- Holds the plugs and air tubes of a magazine lift just inside a cabinet wall, so that the lift can be unplugged there.
- Datum: centre of a 44 mm hole in the wall's inner face. The wall is 1.5 mm painted steel sheet.
- A rubber grommet in the hole has an inner flange 48 in diameter, which stands 2 proud of the wall.
- Three bundles run level through the hole, side by side at 13 pitch: motor lead, sensor lead, two 4 mm air tubes.
- Each is tied down 35 from the wall, on a surface level with the hole's centre. Ties are 3.6 wide.
- A hand may pull a bundle with 50 N in any direction.
- Dry cabinet; leads must not chafe.
- 80 a year.

The shelf has to reach past a grommet that sits exactly where it would like to be fixed. So it is a flat plate, 70 × 50, with a notch 50 wide and 12 deep: it stands on two feet astride the 48 flange, with 1 mm free on each side.

I take 4 mm S235, laser cut, because it welds straight to the steel wall and is coated with it. Pulled down with 50 N at the ties, the feet bend with 50 × 35 = 1750 N mm. Each is 8 wide at the wall inside its rounded corner, so the stress is 1750 / (2 × 8 × 4² / 6) = 41 MPa.

Four 5.2 holes in a row at 13 pitch serve all three ties, as neighbours share a hole. The plate runs on 15 beyond them. Tumbling takes the burr off the edges that the leads touch.

The part in CadQuery (millimetres):

```python
"""Plug shelf. Stands on two feet astride the grommet; an elevator's two plug pairs and its air tubes are tied to it."""

import cadquery as cq

TIE_HOLE_D, TIE_PITCH = 5.2, 13  # a tie goes through two neighbouring holes
PLUG_SHELF_T = 4
PLUG_SHELF_TIE = 35

plate = (
    cq.Workplane("XY", origin=(0, 0, -PLUG_SHELF_T))
    .box(70, PLUG_SHELF_TIE + 15, PLUG_SHELF_T, centered=(True, False, False))
    .edges("|Z")
    .fillet(2)
)

notch = (
    cq.Workplane("XY", origin=(0, -5, -PLUG_SHELF_T))
    .box(50, 17, PLUG_SHELF_T, centered=(True, False, False))
    .edges("|Z")
    .fillet(4)
)

result = (
    plate.cut(notch)
    .faces(">Z")
    .workplane(origin=(0, PLUG_SHELF_TIE, 0))
    .rarray(TIE_PITCH, 1, 4, 1)
    .hole(TIE_HOLE_D)
)
```
